Between the reducer and the cutting spindle of a small air motor, this part passes 0.52 N m at stall and turns at up to 7,200 rpm. The two shafts run in bearings of their own in separate housings, so it must pass torque without carrying side load from one to the other, and must come apart when the housings are unscrewed. Each shaft ends in a hexagon 5.92 mm across flats and 5 mm long; the hexagons' ends are 0.6 mm apart, the 8 mm shoulders behind them 10.6 mm apart, and the bore around is 16 mm. 1,000 a year are wanted.

A loose sleeve does this job with a single part. Its 6 mm hexagon has 0.08 mm of play on each shaft's hexagon, so small errors of alignment between the housings are taken up as movement and not as load on the gears.

It is 10 mm long between shoulders 10.6 mm apart. It floats by 0.6 mm, can't escape, and always covers at least 4.4 mm of each hexagon. Nothing fastens it, so it simply pulls apart with the housings.

Each shaft corner pushes square to a flat of the socket, along a line only 1.64 mm from the axis, so stall torque puts about 520 / (6 x 1.64) = 53 N on each corner, still little for steel. With a 10 mm outside, the wall is 1.5 mm at the corners, and 3 mm stays free to the bore around it.

The hexagon runs right through at one size, so a broach can cut it in one pass after turning. The steel is 42CrMo4, nitrided because the corners rub as the sleeve floats.

The part in FreeCAD (millimetres):

```python
"""Coupling."""

import FreeCAD as App
import Part
from FreeCAD import Vector
from math import cos, radians, sin

EDGE = 0.2
HEX_AF = 6
COUPLING_L = 10

coupling = Part.makeCylinder(10 / 2, COUPLING_L)
rims = [e for e in coupling.Edges if isinstance(e.Curve, Part.Circle)]
coupling = coupling.makeChamfer(EDGE, rims)

# Hexagon socket, with a corner on +x
corner_r = HEX_AF / 2 / cos(radians(30))
corners = [Vector(corner_r * cos(radians(a)), corner_r * sin(radians(a)), 0) for a in range(0, 360, 60)]
hexagon = Part.Face(Part.makePolygon(corners + corners[:1]))
socket = hexagon.extrude(Vector(0, 0, COUPLING_L))

# 45 degree lead-ins, run 1 mm past each end face
mouth_r = HEX_AF / 2 + EDGE
lead_in_bottom = Part.makeCone(mouth_r + 1, mouth_r - 1, 2, Vector(0, 0, -1))
lead_in_top = Part.makeCone(mouth_r - 1, mouth_r + 1, 2, Vector(0, 0, COUPLING_L - 1))

result = coupling.cut(socket).cut(lead_in_bottom).cut(lead_in_top)
Part.show(result)
```
